Pressed by a thumb, this button frees the latch of a window handle. It slides 3 mm towards the sash in a shield-shaped pocket, 13.8 mm wide and 21 mm long, in the painted zinc lever. Heights are from the sash, distances down from the pivot.

The pocket's floor is at height 34 and spans 5.3 to 26.3 mm. Two wells break through it: one from 6 to 18.3 mm down, 12.4 mm across at its widest, which ends at height 23.2, and one from 20.1 to 26 mm down, 9.6 mm wide and open below. At 10.5 mm down, a 2.3 x 5.3 mm hole passes through a web between heights 20.2 and 23.2; the catch's tail waits at its lower face. At 22.8 mm down, a spring of 4 mm inner diameter pushes the button out from height 38 with 4 to 6 N. Beside it, two hooks, 1.9 mm wide and 3.5 mm high from height 27, reach in to 3.8 mm from the centre line. The thumb gives up to 23 N, then presses hard on the stop. Projection may not pass 60 mm. Make 200,000 a year.

Acetal slides on painted zinc without grease, springs well and needs no paint, so the button is one off-white moulding.

It is a hollow shield with 1.6 mm walls and inner ribs, guided at two places far apart: its rim in the pocket, and its stem in the web. The stem tapers to about 2 x 5 mm and ends on the catch's tail. A shoulder beside it lands on the web after 3 mm, so a hard press goes into the lever and not into the catch.

Two legs, 13 mm long and 1.4 mm thick, snap over the hooks. Bending 0.8 mm strains them about 1.5 x 1.4 x 0.8 / 13² = 1%. Each has an eye 6.5 mm long: the hook's 3.5 mm plus the stroke. The legs stand in line with the spring, so its return blow does not tip the button. A 9 mm post keeps the spring upright. The face is domed and tilted 7 degrees.

The model, in CadQuery:

```python
"""Button."""

import math

import cadquery as cq

PLASTIC_DRAFT = 0.5
EDGE_R = 0.3
PLATE_W = 17
BUTTON_FRONT = (-8.2, -17.5, -25.9, 13, 9.8, 2.3)
BUTTON_MIDDLE = (-6.1, -17, -26, 13.2, 10, 2.3)
BUTTON_REAR = (-5.5, -17, -26.1, 13.4, 10.2, 2.3)
STROKE = 3
CATCH_Y = -17
CATCH_Z = 16
PLAY = 0.2
TAIL_R = 1.2
LEDGE_Z = 27
WEB_T = 3
WEB_Z = CATCH_Z + STROKE + TAIL_R  # the tail rests against this web, and the button stops on it
HOOK_W = 1.9
HOOK_H = 3.5
FACE_Y, FACE_Z, FACE_TILT, FACE_R = -16.5, 52.2, 7, 70
RIM_Z = 38
BUTTON_WALL = 1.6
RIB = 1.2
STEM_Y, STEM_W, STEM_L, STOP_Y, STOP_W = -10.5, 2.3, 5.3, -12.4, 7  # the stem, guided in the web, and its shoulder
LEG_X, LEG_T, LEG_W, LEG_BAR = 4.7, 1.4, 4.8, 2
EYE_W, EYE_L = HOOK_W + 2 * PLAY, HOOK_H + STROKE  # each leg has an eye for its hook
SPRING_ARM = 5.8
SPRING_Y = CATCH_Y - SPRING_ARM
GUIDE_W, GUIDE_L, GUIDE_H = 2, 3.4, 9  # the spring's post


def shield(sizes, z, grow=0):
    """The button's outline at height z: a round top, bowed sides and a blunt foot."""
    top, waist, bottom, width, foot, corner = sizes
    half, toe = width / 2 + grow, (foot / 2 + 0.7 * grow, bottom - grow + foot / 18)
    bow = cq.Edge.makeTangentArc(cq.Vector(half, waist, 0), cq.Vector(0, -1, 0), cq.Vector(*toe, 0)).positionAt(0.5)
    outline = (
        cq.Workplane()
        .moveTo(-half, waist)
        .spline([(0, top + grow), (half, waist)], tangents=[(0, 1.3), (0, -1.3)], scale=False, includeCurrent=True)
        .threePointArc((bow.x, bow.y), toe)
        .threePointArc((0, bottom - grow), (-toe[0], toe[1]))
        .threePointArc((-bow.x, bow.y), (-half, waist))
        .close()
    )
    sketch = cq.Sketch().face(outline.val()).vertices("<Y").fillet(max(corner + grow, 0.4)).reset()
    return sketch.faces().val().outerWire().moved(cq.Location((0, 0, z)))


def button_body(wall=0):
    tilt = math.radians(FACE_TILT)
    centre = (0, FACE_Y - FACE_R * math.sin(tilt), FACE_Z - FACE_R * math.cos(tilt))
    blank = cq.Solid.makeLoft([
        shield(BUTTON_REAR, RIM_Z, -wall),
        shield(BUTTON_MIDDLE, RIM_Z + 7, -wall),
        shield(BUTTON_FRONT, FACE_Z + 2, -wall),
    ])
    body = cq.Workplane(obj=blank).intersect(cq.Workplane("XZ", origin=centre).sphere(FACE_R - 1.2 * wall))
    return body.faces("%SPHERE").edges().fillet(0.4 if wall else 1)


# Each rib is x, y, size in x and size in y; what stands out behind the rim also has the z of its end.
ribs = [(0, STOP_Y, PLATE_W, RIB), (0, FACE_Y, RIB, 2 * PLATE_W), (0, STEM_Y + STEM_L / 2, STEM_W, 2 * STEM_L),
        (0, SPRING_Y - GUIDE_L / 2, GUIDE_W, 2 * GUIDE_L)]
ribs += [(side * (LEG_X + LEG_T), SPRING_Y - LEG_W / 2, 4 * LEG_T, 2 * LEG_W) for side in (-1, 1)]
legs = [(side * (LEG_X - LEG_T / 2), SPRING_Y, LEG_T, LEG_W, LEDGE_Z - LEG_BAR) for side in (-1, 1)]
stem = [(0, STEM_Y, STEM_W, STEM_L, WEB_Z), (0, STOP_Y, STOP_W, RIB, WEB_Z + WEB_T + STROKE)]

hollow = button_body(BUTTON_WALL)
rib_h = FACE_Z + 2 - RIM_Z
spread = 2 * rib_h * math.tan(math.radians(PLASTIC_DRAFT))
for x, y, dx, dy in ribs:
    hollow = hollow.cut(
        cq.Workplane(origin=(x, y, RIM_Z))
        .rect(dx, dy)
        .workplane(offset=rib_h)
        .rect(dx + spread, dy + spread)
        .loft(ruled=True)
    )

button = button_body().cut(hollow)
for x, y, dx, dy, end in legs + stem:
    button = button.union(
        cq.Workplane(origin=(x, y, RIM_Z))
        .placeSketch(cq.Sketch().rect(dx, dy).vertices().fillet(EDGE_R).reset())
        .extrude(end - RIM_Z, taper=PLASTIC_DRAFT)
    )
# The hooks bear in the plane of the legs, so a blow does not prise them off.
button = button.cut(cq.Workplane(origin=(0, SPRING_Y, LEDGE_Z + EYE_L / 2)).box(PLATE_W, EYE_W, EYE_L))
guide = (
    cq.Workplane(origin=(0, SPRING_Y, RIM_Z))
    .placeSketch(cq.Sketch().rect(GUIDE_W, GUIDE_L).vertices().fillet(0.8).reset())
    .extrude(-GUIDE_H, taper=2 * PLASTIC_DRAFT)
    .faces("<Z")
    .edges()
    .fillet(0.6)
)

result = button.union(guide)
```
